Needed 1,000 times a year, this link joins a quadcopter's plastic arm to its folding hinge. From the pivot axis (u outward, z up the pivot), it turns on a 6 mm bolt in two bushes of 8 mm outside diameter, 5 mm long with 1 mm flanges, inside a 24.15 mm gap, and at u = 53 it receives the arm's 17.8 mm square spigot, 19.5 mm long, with M3 inserts 5 and 15 mm in, facing down; the pivot leans 3° about u, yet the arm must stand upright. A locking lever 6.6 mm thick swings on a 3 x 14 mm pin at u = 44, v = -15, centred at z = 4, pushed outward by a 4 mm spring at u = 25; three 2.6 mm wires and one of 1.3 mm pass from arm to hinge, and 72 N of lift acts at u = 166.

The spigot, bushes and lever all need true faces, so I mill the link from 6061-T6, with a body 22 mm square, and anodise it.

The outer end is an 18 mm square socket, 20 mm deep and turned 3° against the pivot's lean. That turn thins its 2 mm wall to 1.7 near the corners. Two screws enter from below on spot faces.

Round the pivot a 12 mm high slot lets the wires pass the bolt and leaves two 5 mm plates for the bushes. Lift gives 72 x 166 = 12 N m there, or 710 N in each plate over 17 mm; beside the bush hole, 13 x 5 mm remains, which means 11 MPa. Behind the socket the bar is hollowed to a tube for the wires.

A lug on the -v side carries the pin across a 7 mm slot for the lever. It covers only the upper 14 mm, which is all the pin needs.

The model, in FreeCAD:

```python
"""Tongue D."""

import math
import FreeCAD as App
import Part
from FreeCAD import Vector

REAR_LEAN = 3  # of a rear pivot about its arm; it lifts the folded propeller over the front one
PRESS = 0.03
M3_CLEAR = 3.4
M3_HEAD_ROOM = 6.6
BAR = 22  # section of tongue and arm
TONGUE_L, TONGUE_R, TONGUE_BEVEL = 53, 10.5, 1.5
BUSH_D = 8
SOCKET, SOCKET_L, SOCKET_R, SOCKET_LEAD = 18, 20, 3, 0.4
ARM_SCREWS, ARM_SEAT = (5, 15), 10.6  # from the socket's mouth; their spot faces below the arm's centre line
WIRE_SLOT_H, WIRE_SLOT_END, WIRE_BORE, WIRE_BORE_END = 12, 14, 17.75, 9
RELIEF_FROM, RELIEF_R = 19, 5.2  # behind the socket the tongue is a square tube
CATCH_PIN, CATCH_PIN_D, CATCH_PIN_L = (44, 15), 3, 14
CATCH_Z = 4
CATCH_SLOT = 7
LUG_R, LUG_FOOT = 3.5, BAR / 2 - CATCH_PIN_L
LUG_ROOT_R = 3.2
SPRING_U = 25
SPRING_FROM = 10
SPRING_SEAT = 4.3
ORIGIN = Vector(0, 0, 0)
X, Y, Z = Vector(1, 0, 0), Vector(0, 1, 0), Vector(0, 0, 1)


def block(x, y, z):
    """A box between two values on each axis."""
    return Part.makeBox(x[1] - x[0], y[1] - y[0], z[1] - z[0], Vector(x[0], y[0], z[0]))


def span(size, middle=0):
    return middle - size / 2, middle + size / 2


def round_edges(box, axis, radius):
    """Rounds the edges of a box that run along an axis."""
    edges = [e for e in box.Edges if abs(e.tangentAt(e.FirstParameter).dot(axis)) > 0.99]
    return box.makeFillet(radius, edges)


def tongue_outline():
    """Round end, and the lug of the catch's pin."""
    half, (u, v) = BAR / 2, CATCH_PIN
    r = LUG_ROOT_R
    left, right = u - LUG_R, u + LUG_R
    near = r * (1 - math.sqrt(0.5))  # from a root's corner to the middle of its fillet, on each axis

    def line(*points):
        return Part.makePolygon([Vector(x, y, 0) for x, y in points]).Edges

    def arc(*points):
        return [Part.Arc(*[Vector(x, y, 0) for x, y in points]).toShape()]

    edges = line((0, -TONGUE_R), (4, -half), (TONGUE_L, -half), (TONGUE_L, half), (right + r, half))
    edges += arc((right + r, half), (right + near, half + near), (right, half + r))
    edges += line((right, half + r), (right, v))
    edges += arc((right, v), (u, v + LUG_R), (left, v))
    edges += line((left, v), (left, half + r))
    edges += arc((left, half + r), (left - near, half + near), (left - r, half))
    edges += line((left - r, half), (4, half), (0, TONGUE_R))
    edges += arc((0, TONGUE_R), (-TONGUE_R, 0), (0, -TONGUE_R))
    return Part.Face(Part.Wire(edges))


def bevel(y, z):
    """A square bar on its corner, along an edge of the tongue."""
    b = TONGUE_BEVEL
    corners = [(y + b, z), (y, z + b), (y - b, z), (y, z - b), (y + b, z)]
    outline = Part.makePolygon([Vector(-BAR, v, w) for v, w in corners])
    return Part.Face(outline).extrude(Vector(BAR + TONGUE_L, 0, 0))


def wire_slot():
    slot = block((WIRE_SLOT_END - 40, WIRE_SLOT_END), (-BAR, BAR), span(WIRE_SLOT_H))
    return round_edges(slot, Y, 3.5)


def socket(lean, start, end, radius=SOCKET_R):
    """It is turned against the pivot's lean, so that the open arm stands upright."""
    box = block((start, end), span(SOCKET), span(SOCKET))
    return round_edges(box, X, radius).rotated(ORIGIN, X, lean)


def tongue(lean):
    half, floor = BAR / 2, TONGUE_L - SOCKET_L
    body = tongue_outline().extrude(Vector(0, 0, BAR))
    body.translate(Vector(0, 0, -half))

    cuts = [
        block((0, TONGUE_L), (half, BAR), (-half, LUG_FOOT)),  # the lug is only in the upper two thirds
        block((0, TONGUE_L), (half, BAR), span(CATCH_SLOT, CATCH_Z)),  # slot for the catch
    ]
    for y, z in ((-half, half), (-half, -half), (half, -half)):  # bevels on the edges that don't carry the lug
        cuts.append(bevel(y, z))
    cuts += [
        Part.makeCylinder(BUSH_D / 2, BAR, Vector(0, 0, -half)),
        Part.makeCylinder((CATCH_PIN_D - PRESS) / 2, CATCH_PIN_L, Vector(*CATCH_PIN, LUG_FOOT)),
        Part.makeCylinder(SPRING_SEAT / 2, half - SPRING_FROM, Vector(SPRING_U, SPRING_FROM, CATCH_Z), Y),
        wire_slot(),  # the wires pass the bolt here
        Part.makeCylinder(WIRE_BORE / 2, floor - WIRE_BORE_END, Vector(WIRE_BORE_END, 0, 0), X),
        socket(lean, RELIEF_FROM, floor, RELIEF_R),
        socket(lean, floor, TONGUE_L),
    ]
    for tool in cuts:
        body = body.cut(tool)
    body = body.removeSplitter()

    mouth = [
        e for e in body.Edges
        if e.BoundBox.XMin > TONGUE_L - 0.01
        and abs(e.CenterOfMass.y) < half - 1
        and abs(e.CenterOfMass.z) < half - 1
    ]
    body = body.makeChamfer(SOCKET_LEAD, mouth)

    for u in ARM_SCREWS:
        foot = Vector(TONGUE_L - u, 0, -BAR)
        for d, depth in ((M3_CLEAR, BAR), (M3_HEAD_ROOM, BAR - ARM_SEAT)):
            hole = Part.makeCylinder(d / 2, depth, foot, Z)
            body = body.cut(hole.rotated(ORIGIN, X, lean))
    return body.removeSplitter()


piece = tongue(REAR_LEAN)

result = piece.mirror(ORIGIN, Y)
Part.show(result)
```
